- Holds the right-hand ultrasonic sensor of a robotic mower, which looks for obstacles ahead. 20,000 a year.
- Datum: centreline, rear axle and ground. The pod's front stands 145 mm right of the centreline and 341 mm ahead of the axle.
- Sensor: 16 mm can, 10 mm deep, with an 18 mm collar 3.4 mm behind its face, put in from inside the pod and glued, with its axis 198 mm above the ground, turned 20° toward the centreline. Nothing may stand in its beam.
- The pod sits on the curved top cover and must follow its surface. Along the pod's axis, the cover has holes for 2.9 mm screws at 27 and 44 mm behind the front, and a 10 mm hole for the lead at 16 mm. The screws are 13 mm long and come from below; their heads bear about 6.5 mm under the cover's outer surface.
- Top no higher than 240 mm.
- Sun, rain, hose, and low branches.

The beam sets the shape. With 20° of toe-in from 145 mm out, it crosses the centreline about 400 mm ahead of the pod, so it covers the ground in front of the nose.

The body is a hood, about 40 mm wide at its foot and narrowing to 12 mm at the top, 212 mm above the ground. Its sloping back lets branches slide off. The foot is cut to the cover's own surface, so it sits without a step.

The sensor lies in a 16.2 mm bore at the front. A dish opens from it to about 22 mm at the pod's front, which keeps the edge out of the beam.

The pod is moulded in ASA for the sun. It is hollow, with a wall of about 2.4 mm, so that the lead and its plug can drop through the cover. Two bosses inside take the screws from below, which leaves the outside closed. Their pilot holes run on as thinner cores, so the bosses don't sink the skin above them.

The part in CadQuery (millimetres):

```python
"""Right sensor pod."""

import math
import cadquery as cq

SEAM_GAP = 0.4
SEAM_LINE = [  # seam of the skirt with the cover
    (0, -431, 164), (33, -430, 163), (59, -430, 156), (82, -432, 132), (116, -420, 128), (154, -396, 131),
    (181, -362, 136), (196, -326, 137), (205, -292, 119), (207, -249, 118), (201, -209, 125), (183, -179, 155),
    (162, -147, 190), (151, -100, 214), (146, -45, 229), (140, 15, 231), (129, 58, 229), (108, 84, 227),
    (69, 96, 226), (54, 87, 229), (29, 82, 231), (0, 82, 231),
]
COVER_LINES = [
    # two handles that round the shoulder        seam with the console
    ((0, -418, 175), (0, -390, 182), (0, -367, 186)),
    ((33, -417, 174), (32, -389, 181), (32, -366, 186)),
    ((59, -418, 168), (58, -388, 179), (58, -362, 187)),
    ((83, -428, 158), (84, -390, 173), (82, -354, 190)),
    ((115, -418, 163), (105, -381, 179), (93, -340, 202)),
    ((152, -393, 170), (127, -358, 184), (101, -321, 211)),
    ((178, -359, 175), (143, -326, 188), (107, -297, 215)),
    ((193, -323, 176), (151, -295, 192), (111, -272, 217)),
    ((202, -287, 171), (155, -263, 196), (114, -245, 219)),
    ((203, -246, 168), (154, -231, 201), (117, -217, 221)),
    ((193, -207, 166), (150, -198, 207), (116, -190, 223)),
    ((168, -177, 183), (137, -170, 214), (108, -165, 225)),
    ((145, -143, 208), (119, -136, 223), (93, -130, 228)),
    ((132, -96, 222), (110, -92, 229), (88, -88, 230)),
    ((127, -43, 231), (107, -42, 233), (87, -40, 232)),
    ((122, 13, 233), (103, 12, 234), (84, 10, 234)),
    ((112, 51, 232), (95, 43, 234), (78, 36, 235)),
    ((94, 72, 230), (80, 60, 233), (66, 48, 235)),
    ((62, 82, 230), (55, 67, 233), (49, 53, 236)),
    ((47, 76, 232), (40, 65, 234), (33, 55, 236)),
    ((25, 73, 233), (21, 65, 235), (17, 56, 236)),
    ((0, 73, 233), (0, 65, 235), (0, 56, 236)),
]
POD_AT, POD_TOE, POD_EYE_Z = (145, -341), 20, 198
POD_ROWS = [(150, 0, 84, 22), (182, 1, 74, 19), (199, 2, 60, 16), (208, 3, 49, 12), (212, 6, 40, 6)]  # z, front, back, half width
POD_SCREWS = (27, 44)
GATE_LAND = ((20.4, 22.3), (66.2, 69.2), (164, 165.6))  # x, y and z spans of the small flat that the gate is trimmed to
PILOT, BOSS = 2.3, 6  # for the small thread-forming screws

# Origin under the pod's face, y running back along it.
TOE = math.radians(POD_TOE)
POD_PLANE = cq.Plane(origin=(*POD_AT, 0), xDir=(math.cos(TOE), -math.sin(TOE), 0), normal=(0, 0, 1))


def post(at, z0, z1, d, draft=0.75):
    """A round boss or core pin from z0 to z1, d across at z1 and wider at its root."""
    height = abs(z1 - z0)
    root = d / 2 + height * math.tan(math.radians(draft))
    return cq.Solid.makeCone(root, d / 2, height, cq.Vector(*at, z0), cq.Vector(0, 0, z1 - z0))


def hole(at, z0, z1, d):
    return cq.Solid.makeCylinder(d / 2, z1 - z0, cq.Vector(*at, z0), cq.Vector(0, 0, 1))


def slopes(points):
    """Slopes of the cubic spline through a line that leaves and meets the centre plane squarely."""
    m = [cq.Vector(points[1].x, 0, 0), *(cq.Vector(0, 0, 0) for _ in points[2:]), cq.Vector(-points[-2].x, 0, 0)]
    for _ in range(12):
        for i in range(1, len(points) - 1):
            m[i] = ((points[i + 1] - points[i - 1]) * 3 - m[i - 1] - m[i + 1]) * 0.25
    return m


def line(points):
    """The stations of a line, with a point halfway between each two."""
    p = [cq.Vector(*q) for q in points]
    m = slopes(p)
    return [q for i in range(len(p) - 1) for q in (p[i], (p[i] + p[i + 1]) * 0.5 + (m[i] - m[i + 1]) * 0.125)] + [p[-1]]


def curve(points):
    ends = [cq.Vector(points[1].x, 0, 0), cq.Vector(-points[-2].x, 0, 0)]
    return cq.Edge.makeSpline(points, tangents=ends, parameters=list(range(len(points))), scale=False)


def under_cover():
    """The space under the cover's outer face."""
    seam = line(SEAM_LINE)
    low, high, rim = (line([row[k] for row in COVER_LINES]) for k in range(3))
    rows = []
    for j in range(7):
        row = []
        for a, b, c, d in zip(seam, low, high, rim):
            start = SEAM_GAP / ((b - a).Length * 3)
            t = start + (1 - start) * j / 6
            s = 1 - t
            row.append(a * s**3 + b * (3 * t * s**2) + c * (3 * t**2 * s) + d * t**3)
        rows.append(cq.Wire.assembleEdges([curve(row)]))
    skin = cq.Solid.makeLoft(rows).Faces()[0]
    return cq.Solid.extrudeLinear(skin, cq.Vector(0, 0, -100))


def pod_spot(back):
    p = POD_PLANE.toWorldCoords((0, back, 0))
    return round(p.x, 1), round(p.y, 1)


def pod_seat(at, cover):
    upright = cq.Edge.makeLine(cq.Vector(*at, 150), cq.Vector(*at, 250))
    return round(max(v.Z for v in upright.intersect(cover).Vertices())) - 6.5


def outline(z, front, back, w):
    """A section of the pod, with small corners in front and large ones behind."""
    r, bulge = 0.8 * w, 1 - math.sqrt(0.5)
    f, g = 2 * bulge, r * bulge
    return (
        cq.Workplane(POD_PLANE)
        .workplane(offset=z)
        .moveTo(-w, front + 2)
        .threePointArc((-w + f, front + f), (-w + 2, front))
        .lineTo(w - 2, front)
        .threePointArc((w - f, front + f), (w, front + 2))
        .lineTo(w, back - r)
        .threePointArc((w - g, back - g), (w - r, back))
        .lineTo(-w + r, back)
        .threePointArc((-w + g, back - g), (-w, back - r))
        .close()
        .val()
    )


def pod_body(inset=0.0):
    wires = []
    for k, (z, front, back, half) in enumerate(POD_ROWS):
        side = inset * (1 if k < 4 else 0.5)
        wires.append(outline(z - inset * (k / (len(POD_ROWS) - 1)) ** 2, front + side, back - inset, half - side))
    return cq.Workplane(obj=cq.Solid.makeLoft(wires))


def gate_land():
    (x0, x1), (y0, y1), (z0, z1) = GATE_LAND
    return (
        cq.Workplane(POD_PLANE)
        .workplane(offset=z0)
        .moveTo((x0 + x1) / 2, (y0 + y1) / 2)
        .rect(x1 - x0, y1 - y0)
        .extrude(z1 - z0)
    )


def pod_eye_hole():
    """The transducer's bore, with a shallow dish round it."""
    eye = cq.Plane(origin=POD_PLANE.toWorldCoords((0, 2.2, POD_EYE_Z)), xDir=POD_PLANE.xDir, normal=(0, 0, -1))
    return (
        cq.Workplane(eye)
        .polyline([(0, -5), (8.1, -5), (8.1, -0.7), (10.5, -0.5), (12, 3), (12, 90), (0, 90)])
        .close()
        .revolve(360, (0, 0, 0), (0, 1, 0))
    )


def pod_room(cover):
    room = pod_body(2.4)
    spots = [pod_spot(back) for back in POD_SCREWS]
    for at in spots:
        room = room.cut(cq.Workplane(obj=post(at, 212, 160, BOSS - 0.4, 0.55)))
    for at, top in zip(spots, (209, 206)):
        step = pod_seat(at, cover) + 14
        pin = cq.Workplane(obj=hole(at, 150, step, PILOT)).union(cq.Workplane(obj=post(at, step, top, PILOT - 0.4, 0.55)))
        room = room.union(pin)
    return room


def make_left_pod():
    cover = under_cover()
    return (
        pod_body()
        .union(gate_land())
        .cut(pod_room(cover))
        .cut(cq.Workplane(obj=cover))
        .cut(pod_eye_hole())
    )


result = make_left_pod().mirror("YZ")
```
